- Folding pull handle for drawing a module out of its bay; it must hang flat in front of a 40 mm fan and swing out 90° or more.
- Datum: the pivot axis, 4.7 mm in front of the module's face and 20 above its underside. Nothing may hang below the underside.
- Pivots: two shoulder rivets, 2.8 diameter × 1.75 long, seated on ears whose outer faces are 35.2 apart.
- Fan screw heads stand 1.5 off the face.
- A soft grip, 4 × 6.4 in section, is moulded over the cross bar afterwards.
- Pull: 100 N straight out, perhaps with one finger at mid-bar.
- Bare hands, indoor air to 70 °C; 20,000 a year.

A thin U of strip gives strength with little in front of the fan. Half-hard stainless 304, 1.5 thick, is stamped and bent in a progressive die, then tumbled for bare hands.

The worst case is one finger at mid-bar. The legs' middles are 36.9 apart and the bar is 4.6 wide, so 100 × 36.9 ÷ 4 ÷ 1.73 mm³ = 535 MPa even with free ends. Half-hard strip yields at about 760.

The bar's middle hangs 17.8 below the pivot. With the 4 mm grip its lowest point is 19.8, just inside the 20 allowed.

The legs are 6 wide and narrow to 4.6 where the grip begins, so the plastic covers the edges. The eyes are 6.8 across with 3.0 holes, which leaves a 1.9 web that can be punched. The legs' inner faces are 35.4 apart, 0.1 clear of each ear. Bends have a 2 mm inside radius.

The model, in CadQuery:

```python
"""Handle. About its pivot, hanging."""

import math
import cadquery as cq

W = 73.5
H = 40
R = 0.8  # inside radius of the bends at the ears' roots
MID = H / 2
EAR_ROOT = 18.4
HANDLE_T, HANDLE_W, HANDLE_CORE, HANDLE_DROP, HANDLE_R = 1.5, 6, 4.6, 17.8, 2
HANDLE_EYE = 6.8  # a web that can be punched
HANDLE_HALF = EAR_ROOT - R + 0.1 + HANDLE_T / 2
SHOULDER_D = 2.8
GRIP_RISE = 5


def bent(half, drop, r):
    """A block from clear above the eyes down to drop, rounded at its two lower corners."""
    return (
        cq.Workplane("XY", origin=(0, 0, -drop))
        .box(2 * half, 2 * HANDLE_EYE, drop + HANDLE_EYE, centered=(True, True, False))
        .edges("|Y and <Z")
        .fillet(r)
    )


# A strip of sheet, bent at each corner
strip = bent(HANDLE_HALF + HANDLE_T / 2, HANDLE_DROP + HANDLE_T / 2, HANDLE_R + HANDLE_T).cut(
    bent(HANDLE_HALF - HANDLE_T / 2, HANDLE_DROP - HANDLE_T / 2, HANDLE_R)
)

# The outline from the side: round eye, wide legs, narrow grip
eye_z = -math.sqrt((HANDLE_EYE / 2) ** 2 - (HANDLE_W / 2) ** 2)
outline = (
    cq.Workplane("YZ")
    .moveTo(HANDLE_W / 2, eye_z)
    .threePointArc((0, HANDLE_EYE / 2), (-HANDLE_W / 2, eye_z))
    .lineTo(-HANDLE_W / 2, GRIP_RISE - HANDLE_DROP)
    .lineTo(-HANDLE_CORE / 2, GRIP_RISE - HANDLE_DROP)
    .lineTo(-HANDLE_CORE / 2, -MID)
    .lineTo(HANDLE_CORE / 2, -MID)
    .lineTo(HANDLE_CORE / 2, GRIP_RISE - HANDLE_DROP)
    .lineTo(HANDLE_W / 2, GRIP_RISE - HANDLE_DROP)
    .close()
    .moveTo(0, 0)
    .circle(SHOULDER_D / 2 + 0.1)
    .extrude(W / 2, both=True)
)

result = strip.intersect(outline)
```
